Each of a drone's four legs needs a socket that bolts up to the frame through the plastic hull; one design should serve all corners. That makes 240 a year.

Datum: a point on the hull's flat outer underside, x outboard. The hull is 1.5 mm thick, with 12 mm holes at x = 1 and 26. The frame's underside is 2.5 mm above the datum face, and M4 bolts come down through it at those places, reaching 7.5 mm below the datum. The hull's recess is flat from x = −7 to 34, 24 mm wide and about 3 mm deep.

The leg is a 16 mm tube. Its axis passes 20.9 mm below the datum and falls outboard at 17.9°; it ends 8 mm inboard of that point. A 3 mm pin, 6 mm long, goes through one wall of it 8 mm outboard, from one side or the other by corner, and rises outward, turned 7.4° from level about the leg's axis.

A hard landing puts 480 N upward on the foot, 201 mm outboard of the outer bolt. The hull must carry none of it.

The landing load levers on the outer bolt: 480 x 201 / 25 = 3.9 kN in the inner one. That calls for deep threads in strong metal, so the block is 7075-T6, tapped 11 mm deep. It is milled, with a tilted setup for the sloping bore.

- Two 10 mm bosses, 2.5 mm high, pass the hull's holes and bear on the frame. The rest of the pad never squeezes the plastic.
- The leg's seat is 16.1 mm across and 32 mm deep, two diameters, for a long bond. The round barrel is 20 mm across, which leaves a wall of almost 2 mm.
- Above the barrel the block narrows to 14 mm, which fits the recess with room to spare.
- Pin holes on both sides, each turned 7.4° from level about the bore, let one part suit either lean of the leg.
- An 11 mm hole across the block, between the bolts, saves weight.

CAD program (build123d, mm):

```python
"""Leg socket. It has a pin hole for either lean of the leg.

The origin is on the bore's axis, 20.9 mm below the datum on the hull. z runs out along the bore, and -x points up, 17.9 degrees off plumb.
"""

import math
from build123d import *

UP = (Align.CENTER, Align.CENTER, Align.MIN)
DOWN = (Align.CENTER, Align.CENTER, Align.MAX)
SIDES = (1, -1)
HULL_WALL = 1.5
PIN_D = 3
GLUE = 0.1  # play in a bonded seat
TRACK = 676
GEAR_Y = 11
SKID_Z = 7.5
LEG_SPAN = 266
LEG_LEAN = 7
LEG_D = 16
LEG_START, LEG_FOOT, LEG_R, LEG_SWEEP, LEG_HEAD = 9, 18.5, 260, 72, 50
FRAME_Z = 319  # the frame's underside
LEG_PAD_W, LEG_BOSS_D, LEG_BOSS_H, LEG_EYE_D = 14, 10, HULL_WALL + 1, 11  # the bosses reach through the hull and bear on the frame, which stays clear of it
PAD_Z, LEG_SOCKET_W, LEG_BLOCK_H, LEG_MOUTH, LEG_HEEL, LEG_BOLTS, LEG_TAP = FRAME_Z - LEG_BOSS_H, 20, 32, 24, 11, (1, 26), 8.5
LEG_SEAT, LEG_PIN_Z = 32, 8  # two diameters deep, bonded, and pinned where it isn't bent
FEET = [Pos(s * TRACK / 2, GEAR_Y + e * LEG_SPAN / 2, SKID_Z) * Rot(0, 0, 90 - 90 * s) * Rot(s * e * LEG_LEAN, 0, 0) for s in SIDES for e in SIDES]
SWEEP = math.radians(LEG_SWEEP)
LEG_BEND_END = Vector(-LEG_R * (1 - math.cos(SWEEP)), 0, LEG_START + LEG_FOOT + LEG_R * math.sin(SWEEP))
LEG_HEADING = Vector(-math.sin(SWEEP), 0, math.cos(SWEEP))
LEG_END = LEG_BEND_END + LEG_HEADING * LEG_HEAD  # the origin of its socket's bore


def at(place, *point):
    """A point of a placed frame."""
    return (place * Pos(*point)).position


def radial(side, r, z):
    """On the +x or -x flank of a round piece, with z outward."""
    return Pos(side * r, 0, z) * Rot(0, 90 * side, 0)


LEG_SLOPE = math.degrees(math.asin(math.cos(SWEEP) * math.cos(math.radians(LEG_LEAN))))
LEG_BORE = Pos(0, 0, at(FEET[0], LEG_END).Z - PAD_Z) * Rot(0, 90 + LEG_SLOPE, 0)  # in its socket, z toward the mouth
LEG_ROLL = math.degrees(math.asin(math.sin(math.radians(LEG_LEAN)) / math.cos(math.radians(LEG_SLOPE))))  # of a leg in its socket, one way or the other
LEG_PIN_HOLES = [Rot(0, 0, s * (90 + LEG_ROLL)) * radial(1, 0, LEG_PIN_Z) for s in SIDES]
LEG_PAD = LEG_BORE.inverse()  # the face that lies against the hull, seen from the bore


def leg_socket_outline():
    with BuildSketch() as outline:
        Circle(LEG_SOCKET_W / 2)
        Rectangle(LEG_BLOCK_H, LEG_PAD_W, align=(Align.MAX, Align.CENTER))
        fillet(outline.vertices().filter_by(lambda corner: -LEG_SOCKET_W / 2 < corner.X < 0), 9)
    return outline.sketch


LEG_EYE = LEG_PAD * Pos(sum(LEG_BOLTS) / 2, 0, -8) * Rot(90, 0, 0)

with BuildPart() as socket:
    extrude(Pos(0, 0, -LEG_HEEL) * leg_socket_outline(), LEG_HEEL + LEG_MOUTH)
    split(bisect_by=Plane(LEG_PAD), keep=Keep.BOTTOM)
    with Locations((0, 0, LEG_MOUTH)):
        Cylinder((LEG_D + GLUE) / 2, LEG_SEAT, align=DOWN, mode=Mode.SUBTRACT)
    with Locations(*LEG_PIN_HOLES):
        Cylinder(PIN_D / 2, LEG_SOCKET_W, align=UP, mode=Mode.SUBTRACT)
    with Locations(*[LEG_PAD * Pos(x, 0, LEG_BOSS_H) for x in LEG_BOLTS]):
        Cylinder(LEG_BOSS_D / 2, LEG_BOSS_H, align=DOWN)
        Cylinder(2, LEG_BOSS_H + LEG_TAP, align=DOWN, mode=Mode.SUBTRACT)
        Cylinder(1.65, LEG_BOSS_H + LEG_TAP + 2, align=DOWN, mode=Mode.SUBTRACT)
    with Locations(LEG_EYE):
        Cylinder(LEG_EYE_D / 2, LEG_SOCKET_W, mode=Mode.SUBTRACT)

result = socket.part
```
